We need the body of a pull-out keyboard tray, 1,000 a year. Datum: middle of the top edge of its front, at the outer face; y rearward, z up.

- Keyboard up to 460 x 170 x 30 mm on a 3 mm liner; total load 100 N. Its lead leaves over the rear.
- Cabinet opening 762 wide. A ball slide each side takes 13.2 mm and is riveted to the tray with 4 mm rivets at y = 55, 279 and 535, z = −24.
- The front is a separate 1 mm pan. Its inner face is at y = 1, its top flange covers the tray at z = −1, its side flanges lie against the tray's sides, and it ends at z = −53.
- A 14 mm stiffener is welded under the floor and must stay hidden behind the front.
- A lock hook at x = −19, y = 569 to 576 rises to z = −28.

The workshop is oily.

Slides and opening fix the width: 762 − 2 × 13.2 = 735.6 mm. At 100 N, 1 mm DC01 is enough, laser cut, folded, welded at the rear corners and powder coated.

The floor's underside is at z = −38. The stiffener then ends at −52, just above the front's lower edge. Inside, 34 mm remain from the liner's top to the front's zero line, so a 30 mm keyboard stays below the rims.

The sides end in 10 mm rims turned inward. They stiffen the long edges and give the front's top flange a seat. At the front, the floor turns down in a 10 mm lip, flat against the front for welding.

The back stands at y = 565, clear of the hook. It stops at z = −15, with a 10 mm rim turned rearward 12 mm above the hook, and the keyboard's lead leaves over that fold. Three 4.2 mm holes a side match the slides.

The model, in CadQuery:

```python
"""Tray. Floor, rimmed sides and back, welded at the corners; the back is low, to let the keyboard's lead out over it."""

import cadquery as cq

THIN = 1.0
CORNER_GAP = 0.2  # between the flanges of one piece; the weld that closes it isn't drawn
OPENING = 762
IN = OPENING / 2
STIFFENER_H = 14
RIVET_HOLE = 4.2
SLIDE_T = 13.2
SLIDE_Y = 20
SLIDE_DROP = 24
SLIDE_HOLES = (35, 259, 515)
DRAWER_HALF = IN - SLIDE_T
DRAWER_L = 565
TRAY_H = 53
FLOOR_UP = THIN + STIFFENER_H  # the front hangs this far below the floor


def oblong(x0, x1, y0, y1):
    return [(x0, y0), (x1, y0), (x1, y1), (x0, y1)]


height = TRAY_H

half, floor, bend, rim, back = DRAWER_HALF, FLOOR_UP - height, 2 * THIN, 10, -16
length = DRAWER_L - THIN - 2 * bend
side_h = -THIN - floor

# floor and rimmed sides
outside = (
    cq.Workplane("XY", origin=(0, THIN + bend, floor))
    .box(2 * half, length, side_h, centered=(True, False, False))
    .edges("|Y")
    .fillet(bend)
)
inside = (
    cq.Workplane("XY", origin=(0, THIN + bend, floor + THIN))
    .box(2 * (half - THIN), length, side_h - 2 * THIN, centered=(True, False, False))
    .edges("|Y")
    .fillet(THIN)
)
mouth = cq.Workplane("XY", origin=(0, THIN + bend, floor + bend)).box(
    2 * (half - rim), length, side_h, centered=(True, False, False)
)
sides = outside.cut(inside).cut(mouth)

# the lip for the front, and the back
lip_and_back = (
    cq.Workplane("YZ")
    .moveTo(bend, floor - rim)
    .lineTo(bend, floor - THIN)
    .tangentArcPoint((THIN, THIN))
    .lineTo(DRAWER_L - bend, floor)
    .tangentArcPoint((bend, bend))
    .lineTo(DRAWER_L, back - THIN)
    .tangentArcPoint((THIN, THIN))
    .lineTo(DRAWER_L + rim, back)
    .lineTo(DRAWER_L + rim, back + THIN)
    .lineTo(DRAWER_L + THIN, back + THIN)
    .tangentArcPoint((-bend, -bend))
    .lineTo(DRAWER_L - THIN, floor + bend)
    .tangentArcPoint((-THIN, -THIN))
    .lineTo(bend + THIN, floor + THIN)
    .tangentArcPoint((-bend, -bend))
    .lineTo(bend - THIN, floor - rim)
    .close()
    .extrude(half - bend, both=True)
)

# above their bends, sides and back reach on to the corner welds
corner = (
    cq.Workplane("XY", origin=(0, 0, floor + bend))
    .polyline(oblong(half - THIN, half, DRAWER_L - bend, DRAWER_L - THIN - CORNER_GAP))
    .close()
    .polyline(oblong(half - bend, half - THIN - CORNER_GAP, DRAWER_L - THIN, DRAWER_L))
    .close()
    .extrude(back - THIN - floor - bend)
)

holes = (
    cq.Workplane("YZ")
    .pushPoints([(SLIDE_Y + y, -SLIDE_DROP) for y in SLIDE_HOLES])
    .circle(RIVET_HOLE / 2)
    .extrude(half + THIN, both=True)
)

result = sides.union(lip_and_back).union(corner).union(corner.mirror("YZ")).cut(holes)
```
